Between a desk lamp's upright and its round pivot hub sits a short link that must be permanent at the hub and unscrew from the upright. From the upright's top face (10 mm across, with an M6 thread from 1.5 to 14 mm deep below a 6.6 mm mouth), the hub's axis lies 29 mm up; the hub has a 10.1 mm socket in its underside, with a flat floor 12 mm from that axis. The link carries 2 N·m of bending and shows on the finished lamp; 3,000 a year.

The body is Ø10, flush with the upright, and 17 mm long: 29 − 12 to the socket's floor. Of this, 3 mm goes into the hub and 14 mm shows.

Below it, a 10 mm M6 spigot in one piece with the body engages 8.5 mm of thread and stops 4 mm short of the thread's end, so the shoulder always closes first. The thread's core is the weak section. With no help from the shoulder, 2 N·m on its 10.7 mm³ modulus gives 187 MPa, well under the yield of S355.

That steel also brazes well. The piece is turned from bar, copper brazed into the hub's socket with 0.1 mm of play, and powder coated with the hub. A plain body would leave that play open, with nothing to centre the link or hold it in the hub in the furnace. So its top 2 mm has a straight knurl, 10.2 mm over its crests, which presses in down to the floor and lets the copper run along its grooves. A knurl over the full 3 mm would show, since the round hub covers only 2.1 mm at the link's sides. Chamfers of 0.3 mm on the body and 0.5 mm on the spigot ease both ends in.

The part in CadQuery (millimetres):

```python
"""Stem neck."""

import cadquery as cq

STEM_D = 10
EDGE = 0.5  # chamfer of the spigot's end
BURR = 0.3  # chamfer of the body's two ends
BASE_T = 9
PAD_T = 1
STEM_H = 300  # above the base
STEM_THREAD_D = 6
SPIGOT_L = 10  # screwed into the stem's top
BASE_TOP = PAD_T + BASE_T
PIVOT_Z = 339
HUB_D = 30
HUB_SOCKET = 3  # depth of the stem neck's seat
STEM_NECK_L = PIVOT_Z - HUB_D / 2 + HUB_SOCKET - BASE_TOP - STEM_H
KNURL_D = 10.2  # over the crests: presses into the hub's 10.1 socket
KNURL_L = 2  # the round hub covers only 2.1 at the sides
KNURL_TEETH = 64  # pitch 0.5
KNURL_GROOVE = 0.45  # width of each 90 degree groove at the crests

neck = (
    cq.Workplane("XY")
    .circle(STEM_D / 2)
    .extrude(STEM_NECK_L - KNURL_L)
    .faces(">Z")
    .workplane()
    .circle(KNURL_D / 2)
    .extrude(KNURL_L)
    .faces("<Z or >Z")
    .edges()
    .chamfer(BURR)
    .faces(">Z")
    .workplane()
    .polarArray(KNURL_D / 2, 180 / KNURL_TEETH, 360, KNURL_TEETH)
    .polygon(4, KNURL_GROOVE)
    .cutBlind(-KNURL_L)
)
spigot = (
    cq.Workplane("XY")
    .circle(STEM_THREAD_D / 2)
    .extrude(-SPIGOT_L)
    .faces("<Z")
    .edges()
    .chamfer(EDGE)
)

result = neck.union(spigot)
```
